Clamps on both sides of a tube cutter grip 12.7 mm copper tube without denting it, and this is the moving lower jaw, lifted 5.7 mm from below by an air cylinder. From the tube's axis and the clamp's middle, the fixed upper jaw is 125 mm long with its face 0.3 mm above the axis, and carries two 8 mm guide pins that reach down to 23 mm below the axis, at 50 mm left and 16 mm front, and 50 mm right and 16 mm back; side cheeks stand 50 mm apart, a guide plate across their ends away from the cutter has its face 62.5 mm from the middle, and the cylinder's rod, 22 mm to the right, ends 26 mm below the axis when open, with an M10 stud standing 11 mm out. The cylinder gives 1,680 N, and a second one like it pulls the tube lengthwise with up to 1,680 N until it parts where the cutter has scored it, up to 900 times an hour over two shifts, without oil; 240 are needed a year.

Gripping soft tube without dents calls for a long seat of the tube's own radius. The groove is 12.7 mm wide and runs the full 124.6 mm, so the mean pressure is about 1,680/(12.7 x 124.6) = 1.1 MPa. The rod pushes 22 mm off the middle, so the pressure rises to about 2 x 1,680/(12.7 x 3 x (62.3 - 22)) = 2.2 MPa at the right end, which is still little for copper.

To hold the full pull of 1,680 N between two jaws it would need a friction of 1,680/(2 x 1,680) = 0.5, which smooth steel on copper does not surely give. At 0.2 the jaws hold 2 x 0.2 x 1,680 = 670 N. The cutter's blade rolls the score in without chips, which hardens the copper left under it to about 360 MPa. So the score must leave no more than about 670/360 = 1.9 mm2 of it, or the tube slips in the groove instead of parting.

The groove's centre lies 0.3 mm above the top face. When the tube is held, 0.6 mm stays open between the jaws, so the force goes into the tube and not from face to face. Lead-ins of 1.5 mm at both ends catch the tube's end.

The jaw is 49.6 mm wide and clears each cheek by 0.2 mm. Two through holes of 8.03 mm guide it on the pins instead. At the upper jaw's 125 mm it would have no play against the guide plate, and could rub or jam there. So it is 124.6 mm long, shorter by 0.2 mm at each end, as the same jaw serves both clamps. It is 20 mm high, which leaves 14 mm under the groove, where an M10 thread, open to the groove, takes the rod's stud.

It is milled from 42CrMo4, and the groove is hardened against wear.

CAD program (OpenSCAD, mm):

```openscad
// Lower die.

$fn = 96;

TUBE_D = 12.7;
PLAY = 0.1;  // slides
F7 = 0.03;
CLAMP_L = 125;
DIE_L = CLAMP_L - 4 * PLAY;  // clears the guide plate
DIE_W = 50;
DIE_PINS = [[-50, -16], [50, 16]];
DIE_PIN = 8;
DIE_LIFT = 6;
DIE_H = 20;
DIE_GAP = 0.3;
DIE_MOUTH = 1.5;
COMPACT_X = 22;

eps = 0.01;
groove = DIE_GAP - DIE_LIFT;

// A vertical hole through the die.
module hole(point, d) {
    translate([point[0], point[1], -DIE_LIFT - DIE_H - eps])
        cylinder(h = DIE_H + 2 * eps, d = d);
}

// Lead-ins for the tube's end.
module die_mouths(height) {
    for (side = [-1, 1])
        translate([side * (DIE_L / 2 + eps), 0, height])
            rotate([0, -side * 90, 0])
                cylinder(h = 2 * DIE_MOUTH + eps,
                         r1 = TUBE_D / 2 + DIE_MOUTH + eps,
                         r2 = TUBE_D / 2 - DIE_MOUTH);
}

module lower_die() {
    difference() {
        translate([-DIE_L / 2, -(DIE_W - 4 * PLAY) / 2, -DIE_LIFT - DIE_H])
            cube([DIE_L, DIE_W - 4 * PLAY, DIE_H]);

        translate([0, 0, groove])
            rotate([0, 90, 0])
                cylinder(h = DIE_L + 2 * eps, d = TUBE_D, center = true);
        die_mouths(groove);

        for (point = DIE_PINS)
            hole(point, DIE_PIN + F7);
        hole([COMPACT_X, 0], 10);
    }
}

lower_die();
```
